Background: a round tensioning strut pushes against the end of a chassis beam. Something must keep its foot in place there.

Datum: the strut's axis where it meets the beam's end face.

- Strut: 19.95 mm across. It bears on the beam itself with about 1,900 N, must turn while being adjusted, and must then be locked.
- Beam end: 70 mm high, centred on the axis. It reaches from 16.5 mm inboard of the axis to 8.5 mm outboard.
- It offers two M5 threads, 26 mm above and below the axis and 4 mm inboard of it.
- A moving foam track passes 18.75 mm inboard.
- A 4 mm cross hole in the strut, 29 mm from the beam, must stay reachable.
- Outdoor use, 50 a year.

The thrust goes straight into the beam, so this part only guides the foot sideways. It is a small milled block of 6061 with a 20 mm hole right through, so that the strut reaches the beam's face. A 0.5 mm lead-in helps it in.

Sixteen millimetres of thickness gives a guide most of a diameter long and leaves 11 mm to the strut's cross hole. The inboard side is level with the beam at 16.5 mm, which keeps 2.25 mm to the track. Outboard the block reaches 14 mm, for 4 mm of wall round the bore. It is 78 mm high.

Two countersunk M5 screws hold it, with nothing standing proud. An M4 thread enters from the outboard side at mid thickness. Its set screw locks the strut after adjustment.

The part in CadQuery (millimetres):

```python
"""End block. The short rod, the strut, runs through it, along z, and bears on the beam's end.

The origin is on the strut's axis at the block's outer face; the beam's end face lies at z = -16. x points up, y outboard.
"""

import cadquery as cq

LEAD_IN = 0.5
CLEAR = {3: 3.4, 4: 4.5, 5: 5.5, 6: 6.6}
SUNK_HEAD = {3: 6.7, 4: 9.0, 5: 11.2}  # ISO 10642
SEAL_Y = 145
PULLEY_L = 114
DISC_Y = SEAL_Y + PULLEY_L
IDLER_HUB_L = 9
COLLAR_T = 2
BALL_W = 19
ROD_D = 20
IDLE_SHOULDER_Y = DISC_Y + IDLER_HUB_L
IDLE_EYE_Y = IDLE_SHOULDER_Y + COLLAR_T + BALL_W / 2
BEAM_Y = 288
BEAM_T = 25
BEAM_MID_Y = BEAM_Y - BEAM_T / 2
BLOCK_T, BLOCK_H, BLOCK_SCREWS_Z, ROD_WALL = 16, 78, (-26, 26), 4

BLOCK_Y = (BEAM_Y - BEAM_T - IDLE_EYE_Y, ROD_D / 2 + ROD_WALL)  # from the rod's axis

part = (
    cq.Workplane("XY", origin=(0, BLOCK_Y[0], -BLOCK_T))
    .box(BLOCK_H, BLOCK_Y[1] - BLOCK_Y[0], BLOCK_T, centered=(True, False, False))
    .faces(">Z")
    .workplane(origin=(0, 0, 0))
    .pushPoints([(0, 0)])
    .cskHole(ROD_D, ROD_D + 2 * LEAD_IN, 90)
    .pushPoints([(z, BEAM_MID_Y - IDLE_EYE_Y) for z in BLOCK_SCREWS_Z])
    .cskHole(CLEAR[5], SUNK_HEAD[5], 90)
)
cross_hole = (
    cq.Workplane("XZ", origin=(0, BLOCK_Y[1], -BLOCK_T / 2))
    .circle(4 / 2)
    .extrude(BLOCK_Y[1])
)

result = part.cut(cross_hole)
```
